- Job: give a robot's cable loop a smooth wall to slide on, as painted cast iron would wear the cable jackets.
- Wall: a round well, 236 mm across. Heights are from the base's mounting plane: floor at 12 mm with a 6 mm fillet, rim at 217 mm.
- Two openings in that wall stay free. One at 90° is 76 mm wide, from 49 to 189 mm high. One at 180° is 134 mm wide, from 28 to 150 mm.
- The loop is 25 mm thick, presses outward lightly and moves through ±180° with the robot.
- It goes in from above, before the robot's turret is fitted.
- Dust gets in when the hatch is open.

A thin plastic sheet is enough, since the wall behind it takes the pressure. I use 1 mm PET, laser-cut flat and rolled hot to the well's curve, so that it lies against the wall and needs only transfer tape.

It stands from 20 to 214 mm: 2 mm above the floor fillet and 3 mm below the rim. The hatch window spans 42°, a chord of about 85 mm, so its edges stay some 4 mm clear of the opening on each side. The rear window spans 74° and runs out through the lower edge.

The sheet wraps 358°. The 4 mm gap lets it spring in from above, and takes up scatter in the casting. I put that seam at 180°, so most of it falls in the rear window and the cables meet only a short joint above it.

The part in CadQuery (millimetres):

```python
"""Well liner. The J1 cable loop glides on it"""

import cadquery as cq

HATCH_AT = (0, 119)
HATCH = (76, 140)
WELL_D = 236
LINER_T, LINER_Z, LINER_WRAP = 1, (20, 214), 358
BOX_TOP = 158

LINER_WINDOWS = [(90, 42, HATCH_AT[1] - HATCH[1] / 2 - 2, HATCH_AT[1] + HATCH[1] / 2 + 2), (180, 74, LINER_Z[0], BOX_TOP - 6)]  # middle and width in degrees, bottom, top


def section(middle, width, z0, z1, more):
    return (
        cq.Workplane("XZ")
        .moveTo((WELL_D - LINER_T) / 2, (z0 + z1) / 2)
        .rect(LINER_T + more, z1 - z0)
        .revolve(width, (0, 0), (0, 1))
        .rotate((0, 0, 0), (0, 0, 1), middle - width / 2)
    )


liner = section(0, LINER_WRAP, *LINER_Z, 0)
for middle, width, z0, z1 in LINER_WINDOWS:
    liner = liner.cut(section(middle, width, z0, z1, 2))

result = liner
```
